A camera head turns endlessly round a fixed hollow spindle, with a slip ring in its foot. The ring's rotor has a stem that rises on the axis. This part makes the stem turn with the head.

Datum: the turning axis, at the top of an encoder reader that is fixed in the head.

- Stem: a tube 10 mm across with an 8 mm bore. Its flat, 3.5 mm from the axis, opens the wall over a width of 3.9 mm; its top is 3.5 mm above the datum. Cables leave through it.
- Reader: two M3 screws at x −26, y 20 and 43, shared with this part. It stands on the block of a worm drive. To set the worm, this block swings about x −26, y 39, by 0.2 mm either way at x 0, and is then clamped. The places given here are for its middle setting.
- The fixed spindle ends 2 mm below the datum.
- A motor fills the space beyond x −9, y 25.
- The stem may run slightly off centre; the ring's small bearings must not be forced.
- Only the ring's friction to overcome; dry inside. 150 a year.

The torque is tiny, so a flat arm of 1.5 mm 5052 is enough. It lies on the reader and uses the reader's own two screws, so it needs no bracket. Flat, it keeps the 2 mm above the fixed spindle.

The hole is D-shaped: 10.8 mm across, with its flat 3.9 mm from the axis. That is 0.4 mm of play all round at the worm's middle setting. The flat turns the stem, while the play keeps an off-centre stem from loading the ring's bearings. The stem ends 2 mm above the sheet, so it stays engaged.

At either end of the worm's setting, the D-hole loses nearly all this play until the arm is centred again. The block turns by 0.2 / 26 = 0.0077 rad and its pivot is 46.9 mm from the axis, so the hole moves 0.36 mm and leaves 0.04 mm. The 3.4 mm screw holes let the arm move by 0.2 mm at each screw. That is enough to turn it back about the same pivot, which takes 19 × 0.0077 = 0.15 mm at the screw at y 20 and 4 × 0.0077 = 0.03 mm at the other. So each time the worm has been set, the arm is centred on the stem and its screws are tightened.

From the screws the arm runs diagonally to the axis, which keeps it clear of the motor's corner. Laser cutting gives outline, D-hole and both 3.4 mm screw holes in one go, and nothing needs bending. The edges are deburred, as a cable can touch the D-hole's flat through the open side of the stem.

The part in OpenSCAD (millimetres):

```openscad
// Slip ring yoke.

$fn = 96;

CLEAR_3 = 3.4;  // clearance hole
STEM_D = 10;
STEM_FLAT = [3.5, 5];
READER_BOLTS = [[-26, 20], [-26, 43]];
YOKE_T = 1.5;
YOKE_PLAY = 0.4;

// Rounds the inner corners, then the outer ones
module rounded_outline(points, radius) {
    offset(r = radius) offset(delta = -radius)
        offset(r = -radius) offset(delta = radius)
            polygon(points);
}

x = READER_BOLTS[0][0];
y0 = READER_BOLTS[0][1];
y1 = READER_BOLTS[1][1];

module yoke() {
    linear_extrude(YOKE_T)
        difference() {
            union() {
                difference() {
                    rounded_outline([
                        [x - 5, y1 + 5], [x - 5, y0 - 5], [0, -11],
                        [11, 0], [x + 5, y0 + 11], [x + 5, y1 + 5]
                    ], 3);
                    circle(d = STEM_D + 2 * YOKE_PLAY);
                }
                translate([STEM_FLAT[0] + YOKE_PLAY, -4])
                    square([2, 8]);
            }
            for (p = READER_BOLTS)
                translate(p)
                    circle(d = CLEAR_3);
        }
}

yoke();
```
